An operator steers a hanging sheet lifter by two parallel steel rails, 25 mm round tubes with their centres 382 mm apart in one level plane. This piece ties the rails together so that a push on one moves both. It stands square between them, 560 mm in front of where they are clamped and 190 mm behind the grips. Turning the lifter takes up to about 90 N sideways at one grip. The joint must leave no gaps or sharp edges for a hand to find, in an indoor shop; 200 a year.

A tube of the rails' own 25 mm diameter meets them flush above and below and can be welded all round. I take S355 with a 3 mm wall. Even if the piece had to take the whole moment back to the clamps, 90 N x 750 mm = 68 N m, the stress would be 68,000 / 1,020 = 67 MPa.

Both ends are notched with a 25 mm cylinder, so the tube wraps each rail and the weld has no gap to bridge. A full notch would run out to feather edges at the rail's centre, which burn away in welding. I therefore saw the tube 6 mm short of each centre, 370 mm overall, and its tips stay blunt.

It is sawn, milled at both ends and powder coated with the rails after welding.

The part in FreeCAD (millimetres):

```python
"""Cross tube, centred on the origin and lying along X. Y is up; the rails run along Z, toward the grips."""

import FreeCAD as App
import Part
from FreeCAD import Vector

X = Vector(1, 0, 0)
Z = Vector(0, 0, 1)
HANDLE_D = 25
HANDLE_WALL = 3
HANDLE_X = 191
NOTCH_SHORT = 6

half = HANDLE_X - NOTCH_SHORT
start = Vector(-half, 0, 0)
outer = Part.makeCylinder(HANDLE_D / 2, 2 * half, start, X)
bore = Part.makeCylinder(HANDLE_D / 2 - HANDLE_WALL, 2 * half, start, X)
tube = outer.cut(bore)

notch = Part.makeCylinder(HANDLE_D / 2, 2 * HANDLE_D, Vector(HANDLE_X, 0, -HANDLE_D), Z)
tube = tube.cut(notch)
tube = tube.cut(notch.mirror(Vector(0, 0, 0), X))

result = tube.removeSplitter()
Part.show(result)
```
